This panel is a main diagonal of a six-bottle wine rack. It leans at 45 degrees; its lower end is a foot and its upper end backs a bottle. Positions run along its length from its middle.

- Three panels cross it squarely at 0 and ±111.5 mm. Each is 6 mm thick (5.9 in spots) and 180 mm deep, edges flush.
- Each has a 6.04 mm half-depth slot facing this panel. The middle one narrows to 5.88 mm near its mouth.
- All of a rack's panels are cut from one sheet, gauged at 5.5 to 6 mm; slots and pitch follow the gauged size. Sizes here are for 6 mm.
- The middle crossing must grip; the outer two only locate.
- The table is 179.96 mm below its middle.
- A 105 mm bottle lies above the crossing at +111.5 mm.
- Loads: 100 N, down anywhere on the upper end or up at the foot.
- Goes together and apart by hand, at most 150 N.
- Mass: at most 0.45 kg.
- Heated rooms; brown colour; 600 a year.

The neighbours' slots call for a 6 mm panel, and the mass limit rules out metal. I use beech plywood, which keeps its width through the seasons, with the face grain lengthwise. At 45 degrees the 100 N load puts 71 N across the face. Where an outer slot leaves 90 mm of depth, that gives 71 x 137 / (90 x 6² / 6) = 18 N/mm², or 21 N/mm² in a 5.5 mm sheet; a push at a corner adds twist, to be tested.

The foot sets the half length: 179.96 / 0.707 - 3 = 251.5 mm. An equal upper end gives 503 mm, and the panel works either way round.

Three slots, 6.04 mm wide and 90 mm deep, take the neighbours. Only the middle one has a waist, 5.88 mm wide near its mouth, where the wood can spring. With the neighbour's waist I estimate a 94 N push, still to be tested.

Laser cutting gives square slot ends without tooling. Brown stain adds almost no film.

The model, in CadQuery:

```python
"""Long panel."""

import cadquery as cq

SHEET = 6                               # at its thickest spot; set it to the gauged size of each rack's sheet, 5.5 to 6
DEPTH = 180                             # front to rear; the necks overhang
LARGEST_BOTTLE = 105
CELL = LARGEST_BOTTLE + 0.5             # clear square
PITCH = CELL + SHEET
SHORT = 280
LONG = SHORT + 2 * PITCH                # brings all four feet into one plane
CORNER_R = 1
SLOTS = 3
PLAY = 0.04                             # over the sheet's thickest spot
SLOT_WIDTH = SHEET + PLAY
SLOT_DEPTH = DEPTH / 2                  # slot ends meet when the edges are flush
LEAD_IN = 0.5                           # chamfer at each slot's mouth
WAIST_LENGTH = 20
CENTRE_PINCH = 0.12                     # a long panel's middle slot opens at about 650 N/mm
LONG_PINCHES = (0, CENTRE_PINCH, 0)


def slot(x, pinch):
    """A slot's cutter, with its lead-in; a pinched one has a waist of two flat arcs."""
    wall = SLOT_WIDTH / 2
    mouth = -DEPTH / 2
    end = mouth + SLOT_DEPTH
    waist = mouth + LEAD_IN
    waist_end = waist + WAIST_LENGTH
    waist_middle = waist + WAIST_LENGTH / 2
    crest = wall - (PLAY + pinch) / 2

    profile = (
        cq.Workplane("XY", origin=(x, 0, 0))
        .moveTo(-wall - LEAD_IN, mouth)
        .lineTo(-wall, waist)
    )
    if pinch:
        profile = profile.threePointArc((-crest, waist_middle), (-wall, waist_end))
    profile = profile.lineTo(-wall, end).lineTo(wall, end)
    if pinch:
        profile = profile.lineTo(wall, waist_end).threePointArc((crest, waist_middle), (wall, waist))
    else:
        profile = profile.lineTo(wall, waist)
    return profile.lineTo(wall + LEAD_IN, mouth).close().extrude(SHEET / 2, both=True)


length = LONG
pinches = LONG_PINCHES

result = cq.Workplane("XY").box(length, DEPTH, SHEET).edges("|Z").fillet(CORNER_R)
for i, pinch in enumerate(pinches):
    result = result.cut(slot((i - (SLOTS - 1) / 2) * PITCH, pinch))
```
